Behind the three wheels on each side of an outdoor robot, this part keeps mud and spray out of the body. Heights are from the floor plate and lengths from the middle axle. It is held on the outer faces of two aluminium posts, 250 mm ahead and behind, at M5 threads 48 and 128 mm up whose heads stand 1 mm proud. Axles 17 mm thick pass at 0 and ±211 mm, 38 mm up, moving up to 3.7 mm; with a wheel off, its cable plug, 22 x 19 mm in section, must pass there too. The 200 mm tyres begin 11.5 mm outside the posts' faces, and the shell's inside lies 37 mm out and 310 mm ahead and behind, and its upright corners are rounded to 37 mm. Temperatures run from -20 to 40 °C; a hundred are needed yearly.

One bent sheet does the job: a wall behind the tyres and a shelf over them. I choose 1.5 mm ASA, which stands sun and frost and fits the narrow gap, leaving 9 mm to the tyres. It is laser-cut and bent once over a line heater, so no mould is needed.

The wall is 152 mm high, which puts the shelf's underside 12.5 mm above the tyres. The shelf reaches 29 mm out, and with the sheet's 602 mm length and rounded corners it stays clear of the shell all round.

The axle holes are 34 mm. The plug's diagonal is 29 mm, so the hole is large enough for it. The axle's clamp stands only 8 mm behind the sheet, though, so the sheet must be sprung outward to let the plug in; that is to be tried on the first robot.

The screw holes are 6.6 mm for M5. Cooling by 40 K shrinks the sheet about 1.3 mm more than the frame between the posts, or 0.7 mm at each end, and the holes allow 0.8 mm.

The part in FreeCAD (millimetres):

```python
"""Well liner. Closes the wheel wells of one side: a wall behind the tyres and a shelf above them.

z = 0 is the ground, 62 below the floor plate's upper face; x = 0 is the wall's back, 1 outside the posts' faces; y = 0 is the middle axle."""

import math

import FreeCAD as App
import Part
from FreeCAD import Vector

WHEEL_D = 200
AXLE_Z = WHEEL_D / 2
AXLE_PITCH = 211
AXLE_YS = (-AXLE_PITCH, 0, AXLE_PITCH)
SIDES = (1, -1)  # behind, ahead
BODY_R = 40
FLOOR_Z = 62
POST_Y = 250
LINER_T, LINER_L, LINER_TOP, LINER_SHELF, LINER_SHELF_R, LINER_HOLE = 1.5, 602, 214, 29, 24, 34  # the shelf ends 7 inside the shell's side, 9 inside its ends and 6 at the corners; a motor's plug passes the hole
LINER_SCREW_ZS = (110, 190)
CLEAR = {3: 3.4, 4: 4.5, 5: 5.5, 6: 6.6}  # clearance holes, ISO 273

X = Vector(1, 0, 0)


def bores(places, d, x0, x1):
    """Holes along x, at the (y, z) of each place."""
    return [Part.makeCylinder(d / 2, x1 - x0, Vector(x0, y, z), X) for y, z in places]


def folded(y, t):
    """The edge view of bent sheet: the bend has an inner radius of one thickness."""
    bend_x, bend_z = 2 * t, LINER_TOP - 2 * t

    def point(x, z):
        return Vector(x, y, z)

    def on_bend(r):
        return point(bend_x - r * math.sqrt(0.5), bend_z + r * math.sqrt(0.5))

    outer_low, outer_high = point(0, bend_z), point(bend_x, LINER_TOP)
    inner_low, inner_high = point(t, bend_z), point(bend_x, LINER_TOP - t)
    back, front = point(0, FLOOR_Z), point(t, FLOOR_Z)
    tip_high, tip_low = point(LINER_SHELF, LINER_TOP), point(LINER_SHELF, LINER_TOP - t)
    return Part.Face(Part.Wire([
        Part.LineSegment(back, outer_low).toShape(),
        Part.Arc(outer_low, on_bend(2 * t), outer_high).toShape(),
        Part.LineSegment(outer_high, tip_high).toShape(),
        Part.LineSegment(tip_high, tip_low).toShape(),
        Part.LineSegment(tip_low, inner_high).toShape(),
        Part.Arc(inner_high, on_bend(t), inner_low).toShape(),
        Part.LineSegment(inner_low, front).toShape(),
        Part.LineSegment(front, back).toShape(),
    ]))


liner = folded(-LINER_L / 2, LINER_T).extrude(Vector(0, LINER_L, 0))

# the shelf's outer corners
corners = [e for e in liner.Edges
           if abs(e.CenterOfMass.x - LINER_SHELF) < 0.01 and e.Length < 2 * LINER_T]
liner = liner.makeFillet(LINER_SHELF_R, corners)

# the wall's lower corners
corners = [e for e in liner.Edges
           if abs(e.CenterOfMass.z - FLOOR_Z) < 0.01 and e.Length < 2 * LINER_T]
liner = liner.makeFillet(BODY_R - 4, corners)

holes = bores([(y, AXLE_Z) for y in AXLE_YS], LINER_HOLE, 0, LINER_T)
holes += bores([(e * POST_Y, z) for e in SIDES for z in LINER_SCREW_ZS], CLEAR[6], 0, LINER_T)
liner = liner.cut(holes)

result = liner
Part.show(result)
```
